A 13 kg waterjet cutting head hangs from a gantry's Z slide by this one piece, which must also stand a 150 N knock, pulling away from the slide, 236 mm below the head's gearbox. Heights are from the gearbox's underside and widths from the common centre line: the gearbox's rear face is flat to 41.5 mm, with M8 threads 12 mm deep at ±43.5, heights 9 and 35, and two 6 mm pins standing 8 mm proud at ±26, height 22; above it a cover with its face in the same plane must lift off freely. The slide's flat face is 120 mm wide, from 10 mm below to 85 mm above the underside, and offers two M12 screws from behind at ±43.5 and two 6 mm pins at ±26, all at height 63; 150 are needed a year.

Two screw patterns at different heights call for a flat plate that joins them. I mill it from 6061-T6, 110 × 75 × 19 mm.

The knock bends it about the M12 row: 150 N × 299 mm = 45 N m. Through that row 74 mm of width is left, 18.7 mm thick, so the stress is 45,000 / (74 × 18.7² / 6) = 10.4 MPa. The thickness is there for the threads and screw heads. M12 gets almost 19 mm of thread, and the M8 heads sink 9 mm, below the slide's face, with 10 mm of plate under them.

The weak point is the single M12 row, 12 mm below the top edge. The plate pivots on that edge, 11.2 mm from the row inside the chamfer, which puts 150 × 310 / 11.2 / 2 = 2,080 N on each screw, well within an M12's preload.

Above 41.5 mm the front face is cut back 0.3 mm, so the plate bears on the gearbox alone and the cover slides past.

CAD program (OpenSCAD, mm):

```openscad
// Mounting plate. Drawn lying down: z = 0 is the face toward the Z slide, y is the height above the gearbox's underside, and the common centre line is at x = -5.

$fn = 96;
eps = 0.01;

// chamfers of the gearbox's top edge and of the plate's own edges
LEAD_IN = 0.5;
EDGE = 0.8;

CLEAR = 9;  // M8
SINK = 15;
BOX_H = 42;

PLATE_X = -5;
PLATE_W = 110;
PLATE_H = 75;
PLATE_T = 19;
PLATE_R = 9;
PLATE_SINK = 9;
PLATE_SCREWS = [for (side = [-1, 1], y = [9, 35]) [PLATE_X + side * 43.5, y]];
PLATE_TAPS = [for (side = [-1, 1]) [PLATE_X + side * 43.5, 63]];  // M12, for the Z slide
PLATE_PINS = [for (side = [-1, 1]) [PLATE_X + side * 26, 63]];  // 6 H7, for the Z slide
PLATE_DOWELS = [for (side = [-1, 1]) [PLATE_X + side * 26, 22]];
PLATE_RELIEF = 0.3;  // the plate bears on the gearbox alone, and the cover lifts off beside it

module holes(points, d, z0, z1) {
    for (p = points)
        translate([p[0], p[1], z0])
            cylinder(d = d, h = z1 - z0);
}

module through(points, d) {
    holes(points, d, -eps, PLATE_T + eps);
}

module sunk(points, sink) {
    holes(points, SINK, -eps, sink);
    through(points, CLEAR);
}

module plate_blank() {
    hull()
        for (side = [-1, 1], y = [PLATE_R, PLATE_H - PLATE_R])
            translate([PLATE_X + side * (PLATE_W / 2 - PLATE_R), y, 0]) {
                cylinder(r = PLATE_R - EDGE, h = PLATE_T);
                translate([0, 0, EDGE])
                    cylinder(r = PLATE_R, h = PLATE_T - 2 * EDGE);
            }
}

module plate_relief() {
    translate([-PLATE_W, BOX_H - LEAD_IN, PLATE_T - PLATE_RELIEF])
        cube([2 * PLATE_W, PLATE_H, PLATE_RELIEF + eps]);
}

module plate() {
    difference() {
        plate_blank();
        plate_relief();
        sunk(PLATE_SCREWS, PLATE_SINK);
        through(PLATE_TAPS, 12);
        through(PLATE_PINS, 6);
        holes(PLATE_DOWELS, 6, PLATE_T - 9, PLATE_T + eps);
    }
}

plate();
```
